This is the outer half of a split rim for a 4.10/3.50-4 tyre with an inner tube, on a slow outdoor robot; 480 are needed a year. It seats the tyre's bead at 101.6 mm diameter, meets the other half flat in the wheel's middle plane, centres on a 32 mm hub and is clamped by four M6 screws on a 50 mm circle, between backing faces that reach out to 65 mm diameter. At 1.5 bar the air pushes the halves apart with about 3.6 kN, and the tube's bent valve, which needs a 10.2 mm hole, must come out on the weather side and lie within the rim's dish behind a flat cap.

Round, thin and needed in hundreds, the rim half suits spinning: one simple former makes it, without a press tool. I use 1.52 mm DC01 because it flows well, and zinc-plate it after drilling.

The centre is a flat disc that lies against the other half. From a radius of 35 mm it rises at 45 degrees to the bead seat, then turns out into a lip of 66 mm radius that holds the bead. All bends are rounded, 4 mm or more on the tyre's side, for the spinning roller and so that nothing cuts the tube. The disc stays flat to just beyond the backing faces' 65 mm, so they support it right up to the first bend.

The bore is 32.3 mm, an easy fit on the hub. The valve hole sits in the sloping part at 44 mm radius. There the stem can fold down into the dish, clear of the clamping screws.

The model, in build123d:

```python
"""Outer rim."""

from math import cos, radians, sin
from build123d import *

CLEAR = {3: 3.4, 4: 4.5, 5: 5.5, 6: 6.6, 8: 9}  # clearance holes
TYRE_W = 84
RIM_T, RIM_LIP_R, RIM_HALF_W = 1.52, 66, 38.5
BEAD_R, BEAD_HALF_W = 50.8, 32.5  # 4 inch bead seat
WELL_R, WELL_HALF_W = 35, 16
RIM_PCD = 50
VALVE_R, VALVE_Z, VALVE_TURN, VALVE_TILT = 44, 9, 35, 27  # a TR87 bent valve, behind the cap
VALVE_HOLE = 10.2
VALVE_KNEE = 10.5
HUB_D = 32


def outline(plane, corners, rounds=()):
    """A sketch of a polygon; rounds lists (number of a corner, radius)."""
    with BuildSketch() as sketch:
        Polygon(*corners, align=None)
        for k, radius in rounds:
            fillet(sketch.vertices().sort_by_distance((*corners[k], 0))[0], radius)
    face = sketch.face()
    return plane * (face if face.normal_at().Z > 0 else -face)


def bolt_circle(pcd):
    """Four places on a circle, on the diagonals."""
    return [(pcd / 2 * cos(radians(a)), pcd / 2 * sin(radians(a))) for a in (45, 135, 225, 315)]


RIM_LINE = [(HUB_D / 2 + 0.15, 0), (WELL_R, 0), (BEAD_R, WELL_HALF_W), (BEAD_R, BEAD_HALF_W), (RIM_LIP_R - 2, BEAD_HALF_W + 1.5), (RIM_LIP_R, RIM_HALF_W - 0.5)]
RIM_ROUNDS = [(1, 5), (2, 4), (3, 6), (4, 4.6)]
VALVE = Plane(Rot(0, 0, VALVE_TURN) * Pos(VALVE_R, 0, VALVE_Z) * Rot(0, -VALVE_TILT, 0))  # where it passes through the outer rim


def rim_envelope():
    """All that lies within the tyre side of a rim half, as a half section."""
    return outline(Plane.XY, [*RIM_LINE, (RIM_LIP_R, TYRE_W), (RIM_LINE[0][0], TYRE_W)], RIM_ROUNDS)


def rim_line():
    """The tyre side of a rim half."""
    edges = [e for e in rim_envelope().edges() if max(v.Y for v in e.vertices()) < RIM_HALF_W]
    return Wire(edges)


def sheet_section(line, t):
    """The section of a spun piece: sheet of thickness t on the side of line that faces the axis."""
    sides = [Face(line.offset_2d(t, side=side)) for side in (Side.LEFT, Side.RIGHT)]
    return Plane.XZ * min(sides, key=lambda face: face.center().X)


def make_inner_rim():
    with BuildPart() as rim:
        revolve(sheet_section(rim_line(), RIM_T), Axis.Z)
        with Locations(bolt_circle(RIM_PCD)):
            Hole(CLEAR[6] / 2, 2 * RIM_T)
    return rim.part


with BuildPart() as rim:
    add(make_inner_rim())
    with Locations(VALVE):
        Cylinder(VALVE_HOLE / 2, VALVE_KNEE, mode=Mode.SUBTRACT)  # for the valve

result = rim.part
```
